Between a flat touch screen and the curved chest panel of a lobby robot there is an open gap, which this part must close so that visitors see neither edges nor wiring. The screen is 210 × 276 mm with an active area of 184 × 246 mm. The panel's window is 187 × 258 mm, centred on it. The panel's inside is an upright cylinder of 261 mm radius, whose axis lies 235 mm behind the screen's face, so the gap is 26 mm at the middle and shrinks toward the sides. The part carries no load, is seen from close by, and is needed 60 times a year.

The depth changes along the top and bottom edges, so a folded or routed strip would need fitting. Sintered PA12 gives the whole frame in one piece without a tool, and it is painted black to recede behind the panel.

The walls are 5 mm thick and start exactly at the window's edge, so from the front they are hidden behind the panel. Their front follows a radius of 260.5 mm. This keeps 0.5 mm to the panel, which therefore doesn't press on the screen. The frame is 25.5 mm deep at the middle and about 6 mm at its outer sides.

At the back a 1.5 mm flange lies on the screen. Its opening matches the active area of 184 × 246 mm, so it covers the dead border, and it offers a flat face for bonding.

CAD program (CadQuery, mm):

```python
"""Screen surround. Closes the gap between the flat screen and the curved panel.

The origin lies 110 mm behind the middle of the screen's face; -Y points to the visitor and Z up.
"""

import cadquery as cq

SCREEN_Y = -110
SHELL = 4
PANEL_Y = -140
PANEL_R = 265
WINDOW = (187, 258)

frame = (
    cq.Workplane("XZ", origin=(0, SCREEN_Y, 0))
    .rect(WINDOW[0] + 10, WINDOW[1] + 10)
    .extrude(30)
    .edges("|Y")
    .fillet(4)
)
opening = cq.Workplane("XZ", origin=(0, SCREEN_Y, 0)).rect(184, 246).extrude(30)
recess = (
    cq.Workplane("XZ", origin=(0, SCREEN_Y - 1.5, 0))
    .rect(*WINDOW)
    .extrude(30)
    .edges("|Y")
    .fillet(3)
)
panel = (
    cq.Workplane("XY", origin=(0, PANEL_Y + PANEL_R, 0))
    .circle(PANEL_R - SHELL - 0.5)
    .extrude(200, both=True)
)

result = frame.cut(opening).cut(recess).intersect(panel)
```
